Seal a round cable-gland flange to a painted robot casting. The flange is aluminium, Ø90, and flat underneath. Four M4 screws on a Ø78 circle, at 45° to the upright, hold it. All sizes are from the flange's centre.

The same seal is used in two places. One casting has a Ø44 hole behind the flange, the other a cored hole of Ø56 with a rough edge. Both lands are milled flat and reach past the flange. When tightened, the flange should stand 0.8 mm off the land.

Waterborne overspray and damp wiping reach the outside, and the joint must keep to IP54. There may be traces of grease inside. Fitters will open it when they change a conduit. Two per robot make 800 a year.

Both lands are flat and the pressure is nil, so a plain flat ring is enough. An O-ring would need a groove turned in the flange. Nitrile-bonded cork stands water and grease, and a steel-rule die cuts the ring and its holes in one stroke.

The sheet is 1 mm thick. At a gap of 0.8 it is squeezed by 20 %. Solid nitrile rubber keeps its volume: some 730 mm³ would have to go out at the two edges, which would then stand about 2 mm past the flange and 1 mm over the cored hole. Cork gives in thickness and hardly spreads. The grade is one that gives about 20 % at 3 MPa, which the four screws bring at 2 N m, or some 3 kN each. Cork takes a set, so a fitter who opens the joint puts in a new gasket.

The outside is Ø90, flush with the flange, so with the cork sheet no edge stands out to hold paint. The inside is Ø58, which keeps 1 mm clear of the larger, cored hole; one gasket then suits both castings. Four Ø4.5 holes on Ø78 pass the screws. They leave 7.75 mm of unbroken sheet on the inner side, which is the real seal, and 3.75 mm outside.

The model, in build123d:

```python
"""Gland gasket."""

import math
from collections import namedtuple
from build123d import *

PITCH = {3: 0.5, 4: 0.7, 5: 0.8, 6: 1, 8: 1.25, 10: 1.5, 14: 2}
CLEAR = {3: 3.4, 4: 4.5, 5: 5.5, 6: 6.6, 8: 9, 10: 11, 14: 15}
DRILL_POINT = 140
GASKET = 1  # nitrile-bonded cork, as cut
Holes = namedtuple("Holes", "seat points d depth pitch through", defaults=(0, True))
WAYS = {"+x": ((1, 0, 0), (0, 1, 0)), "-x": ((-1, 0, 0), (0, -1, 0)), "+y": ((0, 1, 0), (-1, 0, 0)),
        "-y": ((0, -1, 0), (1, 0, 0)), "+z": ((0, 0, 1), (1, 0, 0)), "-z": ((0, 0, -1), (1, 0, 0))}


def seat(way, x=0, y=0, z=0):
    return Plane((x, y, z), x_dir=WAYS[way][1], z_dir=WAYS[way][0])


def polar(radius, angle):
    return radius * math.cos(math.radians(angle)), radius * math.sin(math.radians(angle))


def ring(circle, count, start=0):
    return [polar(circle / 2, start + 360 * k / count) for k in range(count)]


def tapped(on, points, d, depth, through=False, pitch=None):
    return Holes(on, points, d, depth, pitch or PITCH[d], through)


def clearance(taps, thickness):
    """The plain holes of a piece that lies on these threads, in that piece's own frame."""
    return Holes(Plane.XY.offset(thickness), taps.points, CLEAR[taps.d], thickness)


def drill_depth(holes):
    return holes.depth + 3 * holes.pitch


GLAND_D = 90
GLAND_BOSS = 54
GLAND_CIRCLE = 78
TURRET_GLAND = seat("-y", 0, -122, 310)
TURRET_GLAND_TAPS = tapped(TURRET_GLAND, ring(GLAND_CIRCLE, 4, 45), 4, 10)


def pad(outline, low, high, on=Plane.XY, mode=Mode.ADD, taper=0):
    extrude(on.offset(low) * outline, amount=high - low, dir=on.z_dir, taper=taper, mode=mode)


def drill(*sets):
    """Plain and tapped holes; a blind thread has its pilot hole and drill point below it."""
    for holes in sets:
        r, core = holes.d / 2, (holes.d - holes.pitch) / 2
        section = [(0, 0.5), (r, 0.5), (r, -holes.depth), (0, -holes.depth)]
        if holes.pitch and not holes.through:
            tip = drill_depth(holes) + core / math.tan(math.radians(DRILL_POINT / 2))
            section[3:] = [(core, -holes.depth), (core, -drill_depth(holes)), (0, -tip)]
        tool = Solid.revolve(Face(Wire.make_polygon([(x, 0, z) for x, z in section])), 360, Axis.Z)
        add([holes.seat.location * Pos(x, y) * tool for x, y in holes.points], mode=Mode.SUBTRACT)


def circle(radius, x=0, y=0):
    return Face(Wire.make_circle(radius, Plane((x, y, 0))))


def plate(outline, thickness, *holes):
    with BuildPart() as piece:
        pad(outline, 0, thickness)
        drill(*holes)
    return piece.part


outer = circle(GLAND_D / 2)
inner = circle(GLAND_BOSS / 2 + 2)
taps = TURRET_GLAND_TAPS

result = plate(outer - inner, GASKET, clearance(taps, GASKET))
```
